A laser sensor looks at the seam ahead of a robot's welding torch, and this bracket holds it to the torch's clamp. With the torch axis at the clamp's top as datum, both neighbours present flat faces in the plane y = -25 mm: the clamp with M5 threads at x = 12, z = -20 and -36, the sensor with M5 threads at x = 68, z = -28 and -58. The sensor weighs 0.63 kg, its centre lies at x = 106, and it feels up to 5 g in any direction; it must not shift against the torch, spatter flies about, and 150 brackets a year are wanted.

Because both faces lie in one plane, a flat plate does the job and no bend can spoil the alignment. It is laser cut from 8 mm 6061-T6 and drilled in a jig for the four 5.5 mm holes.

The weak direction is across the plate. At 5 g the sensor pushes with 31 N at 94 mm from the clamp's screws, or 2.9 N m. Through the two holes 21 mm of the 32 mm height remains, giving a modulus of 21 × 8² / 6 = 224 mm³ and 13 MPa. Stiffness decides the thickness: under its own weight sideways the sensor sinks about 0.02 mm.

The outline follows the two screw pairs. It is 32 mm high at the clamp and steps down to 56 mm at the sensor, whose screws stand further apart. The corners are rounded in outline only. The model leaves the edges of both faces square, and the laser leaves them sharp, so they must be broken by 0.5 mm all round before a cable can rub on them.

The model, in build123d:

```python
"""Sensor bracket, drawn lying flat: x and y here are the brief's x and z, and z = 0 is the face at the brief's y = -25, from which the plate thickens toward -y."""

import math
from collections import namedtuple
from build123d import *

STOCK = 3
LEAD = 0.5
PITCH = {3: 0.5, 4: 0.7, 5: 0.8, 6: 1, 8: 1.25, 10: 1.5, 12: 1.75, 16: 2, 32: 1.5}  # M32 x 1.5 is the gland thread of EN 60423
CLEAR = {3: 3.4, 4: 4.5, 5: 5.5, 6: 6.6, 8: 9, 10: 11, 12: 13.5, 16: 18}


def top(z, x=0, y=0):
    return Plane((x, y, z), (1, 0, 0), (0, 0, 1))


def outline(*points):
    """A face through corners (x, y) or (x, y, radius), counter-clockwise."""
    spots, runs = [Vector(p[0], p[1]) for p in points], []
    for k, spot in enumerate(spots):
        a, b = (spots[k - 1] - spot).normalized(), (spots[(k + 1) % len(spots)] - spot).normalized()
        if len(points[k]) > 2 and points[k][2]:
            r, half = points[k][2], math.acos(a.dot(b)) / 2
            runs.append([spot + a * (r / math.tan(half)), spot + (a + b).normalized() * (r / math.sin(half) - r), spot + b * (r / math.tan(half))])
        else:
            runs.append([spot])
    return closed(runs)


def closed(runs):
    """Corners and three-point arcs, joined by straight lines."""
    edges = []
    for run, following in zip(runs, runs[1:] + runs[:1]):
        if len(run) == 3:
            edges.append(Edge.make_three_point_arc(*run))
        if (following[0] - run[-1]).length > 1e-6:
            edges.append(Edge.make_line(run[-1], following[0]))
    return Face(Wire(edges))


def disc(d, x=0, y=0):
    return Face(Wire.make_circle(d / 2, top(0, x, y)))


def pad(plane, shape, height, taper=0, mode=Mode.ADD):
    extrude(plane * shape, height, dir=plane.z_dir, taper=taper, mode=mode)


def cut(plane, shape, height):
    pad(plane, shape, height, mode=Mode.SUBTRACT)


def turned(profile, plane=Plane.XY, mode=Mode.ADD):
    """Revolves corners (radius, height) about the plane's normal."""
    revolve(plane.location * (Plane.XZ * outline(*profile)), Axis(plane.origin, plane.z_dir), mode=mode)


def pierce(plane, points, d, depth):
    """Round holes from the plane down into the piece."""
    extrude([plane * disc(d, *p) for p in points], depth, dir=-plane.z_dir, mode=Mode.SUBTRACT)


Facing = namedtuple("Facing", "plane shape stock", defaults=(STOCK,))
Pocket = namedtuple("Pocket", "plane shape depth")
Bore = namedtuple("Bore", "plane d depth lead", defaults=(LEAD,))
Spigot = namedtuple("Spigot", "plane d depth stock")  # milled round the outside
BackFacing = namedtuple("BackFacing", "plane d depth")  # cut through a bore, on the far side of a wall; its normal points the way that the cutter leaves
Drilled = namedtuple("Drilled", "plane points d depth")
Tapped = namedtuple("Tapped", "plane points d depth through spare", defaults=(False, 2))  # spare: pitches drilled past the tap in a blind hole


def tap_drill(thread):
    """Diameter and depth of the hole that a thread is tapped in."""
    return thread.d - PITCH[thread.d], thread.depth + (0 if thread.through else thread.spare * PITCH[thread.d])


def machine(features):
    for f in features.values():
        if isinstance(f, Facing):
            cut(f.plane, f.shape, f.stock + 1)
        elif isinstance(f, Pocket):
            cut(f.plane, f.shape, -f.depth)
        elif isinstance(f, Spigot):
            turned([(f.d / 2, -f.depth), (f.d / 2 + f.stock, -f.depth), (f.d / 2 + f.stock, 0), (f.d / 2, 0)], f.plane, Mode.SUBTRACT)
        elif isinstance(f, BackFacing):
            cut(f.plane, disc(f.d), -f.depth)
        elif isinstance(f, Bore):
            mouth = [(f.d / 2, -f.lead), (f.d / 2 + f.lead, 0)] if f.lead else [(f.d / 2, 0)]
            turned([(0, -f.depth), (f.d / 2, -f.depth), *mouth, (0, 0)], f.plane, Mode.SUBTRACT)
        else:
            pierce(f.plane, f.points, f.d, f.depth)
            if isinstance(f, Tapped) and not f.through:
                pierce(f.plane, f.points, *tap_drill(f))


BRACKET_T, BRACKET_SCREWS, SENSOR_SCREWS = 8, [(12, -20), (12, -36)], [(68, -28), (68, -58)]
BRACKET = ((3, -44, 4), (36, -44, 10), (56, -68, 6), (77, -68, 4), (77, -12, 4), (3, -12, 4))
BRACKET_CUTS = {"screw holes": Drilled(top(BRACKET_T), BRACKET_SCREWS + SENSOR_SCREWS, CLEAR[5], BRACKET_T)}
shape = outline(*BRACKET)
thickness = BRACKET_T
holes = ()
windows = ()
features = BRACKET_CUTS

with BuildPart() as piece:
    pad(Plane.XY, shape, thickness)
    for points, d in holes:
        pierce(top(thickness), points, d, thickness)
    for window in windows:
        cut(Plane.XY, window, thickness)
    machine(features or {})

result = piece.part
```
